- Joins a side wall, an end wall and the floor at each corner of a rover's body. Left and right corners are mirror images; 160 posts a year.
- Datum: the vertical edge where the body's two outer faces would meet, at mid-height.
- Both walls are 7.94 thick, flush with the outer faces, and end 14 from the corner. Their tops and bottoms at the post are at ±25.9.
- Side wall: M3 threads in its end at heights ±15, and a 3 mm dowel at 0, sliding in the wall.
- End wall: M3 threads at ±7, and the same dowel at 0.
- These all lie on the walls' middle planes, 4 in from the outer face.
- Floor: an M4 screw from below, 8.5 in from both outer faces. The deck leaves the post's top open.
- Worst load: the laden rover lifted by one corner, 64 N. Mud and wet.

Mirrored corners would normally mean two different posts. Here every hole pattern is symmetrical about mid-height, so one post turned over serves the opposite hand. That needs an M4 thread at both ends: one takes the floor's screw, and an M4x8 screw closes the other, on top, against mud and water.

The post is a 14 mm square of 6061-T6, milled, 51.7 long, with its outer edge rounded to 2 mm. Wall screws pass through 3.4 mm holes at different heights, ±15 one way and ±7 the other, so they never meet.

The M4 threads sit 1.5 mm off the post's centre each way. On the centre, their drill would break into the side wall's screw holes; here it clears them by nearly 1.2 mm. The dowel holes are reamed to 2.98 mm, so the pins stay in the post when a wall is taken off.

The part in OpenSCAD (millimetres):

```openscad
// Corner post. The origin is the post's middle, 7 in from both outer faces of the body.
//
// The outer corner is at +x, +y, the side wall at -x and the end wall at -y; turned over, one post serves all four corners.

$fn = 96;
eps = 0.01;

M4 = 4;
M3_CLEAR = 3.4;
M4_DEPTH = 9.5;
TAP_LEAD = 2;  // drilled beyond the thread, in pitches
M4_PITCH = 0.7;
DOWEL_D = 3;
DOWEL_DEPTH = 4.5;
DOWEL_FIT = 0.02;
TOP_Z = 114;
SHEET = 2.28;
WALL_T = 7.94;  // the walls keep the faces of 5/16 inch flat bar
POST = 14;
END_Z = 60;
WALL_TOP = TOP_Z - SHEET;
END_H = WALL_TOP - END_Z;
LONG_SCREW_Z = 15;  // above and below the middle of a post
CROSS_SCREW_Z = 7;
POST_R = 2;
POST_INSET = 8.5;  // an M4 thread at each end lets a post fit either way up: one takes the floor pan, a screw closes the other
POST_LINE = (POST - WALL_T) / 2;

// A blind thread below the origin, with the tap drill's hole and point under it.
module tapped_hole(size, pitch, depth) {
    core = (size - pitch) / 2;
    drilled = depth + TAP_LEAD * pitch;
    rotate_extrude()
        polygon([
            [0, eps],
            [0, -drilled - core / tan(59)],
            [core, -drilled],
            [core, -depth],
            [size / 2, -depth],
            [size / 2, eps]
        ]);
}

// A blind reamed hole below the origin, with the drill's point under it.
module dowel_hole(d) {
    rotate_extrude()
        polygon([
            [0, eps],
            [0, -DOWEL_DEPTH - d / 2 / tan(59)],
            [d / 2, -DOWEL_DEPTH],
            [d / 2, eps]
        ]);
}

// The post's section, rounded at the outer corner.
module section() {
    hull() {
        translate([-POST / 2, -POST / 2]) {
            square([POST, POST - POST_R]);
            square([POST - POST_R, POST]);
        }
        translate([POST / 2 - POST_R, POST / 2 - POST_R])
            circle(r = POST_R);
    }
}

difference() {
    linear_extrude(height = END_H, center = true)
        section();

    for (s = [1, -1]) {
        translate([0, POST_LINE, s * LONG_SCREW_Z])
            rotate([0, 90, 0])
                cylinder(d = M3_CLEAR, h = 2 * POST, center = true);
        translate([POST_LINE, 0, s * CROSS_SCREW_Z])
            rotate([90, 0, 0])
                cylinder(d = M3_CLEAR, h = 2 * POST, center = true);
    }

    for (end = [0, 1])
        mirror([0, 0, end])
            translate([POST / 2 - POST_INSET, POST / 2 - POST_INSET, END_H / 2])
                tapped_hole(M4, M4_PITCH, M4_DEPTH);

    translate([-POST / 2, POST_LINE, 0])
        rotate([0, -90, 0])
            dowel_hole(DOWEL_D - DOWEL_FIT);
    translate([POST_LINE, -POST / 2, 0])
        rotate([90, 0, 0])
            dowel_hole(DOWEL_D - DOWEL_FIT);
}
```
